- Carries a satellite antenna with a built-in compass on top of a slim mast, above an aircraft's power wiring.
- Mast: solid round rod, 4 mm, upright, with a plain end. It is bonded to this part in a jig that sets the heading.
- Antenna: round, 52 mm across, 35 g. Its underside is flat over the middle 48 mm and has no screw holes; double-sided tape holds it.
- The antenna's underside must end up 4 mm above the rod's tip, square to the rod.
- The antenna's cable leaves at its edge and drops beside the mast.
- Load: about 1 N sideways in a 3 g jolt, and steady vibration from six rotors.
- No magnetic material so near the compass.
- Rain, chemical mist, sun. 240 a year.

The compass rules out steel, and the antenna offers only a flat face for tape. So this is a small aluminium mushroom, turned, drilled and parted off from 6061-T6 bar, then anodised.

The head is 30 mm across and 2 mm thick. That gives about 700 mm² of tape for a load of 1 N, and keeps the edge well inside the antenna, out of the cable's way.

The neck is 8 mm across with a blind hole of 4.1 mm, 8 mm deep: twice the rod's diameter, so the bond holds the head square, with 0.05 mm all round for the adhesive. Four millimetres of solid metal above the hole set the antenna's height over the rod's tip.

A cone widens the neck to 16 mm under the head. It stiffens the thin disc where vibration would bend it most, and costs no extra set-up.

The model, in CadQuery:

```python
"""Antenna seat."""

import cadquery as cq

MAST_D = 4
SEAT_D, SEAT_T, SEAT_H, SEAT_NECK_D, SEAT_GRIP = 30, 2, 12, 8, 8
MAST_BORE = MAST_D + 0.1
SEAT_OUTSIDE = [(SEAT_NECK_D / 2, -SEAT_H), (SEAT_NECK_D / 2, 4 - SEAT_H), (SEAT_NECK_D, -SEAT_T), (SEAT_D / 2, -SEAT_T), (SEAT_D / 2, 0)]
profile = [*SEAT_OUTSIDE, (0, 0), (0, SEAT_GRIP - SEAT_H), (MAST_BORE / 2, SEAT_GRIP - SEAT_H), (MAST_BORE / 2, -SEAT_H)]

result = cq.Workplane("XZ").polyline(profile).close().revolve(360, (0, 0, 0), (0, 1, 0))
```
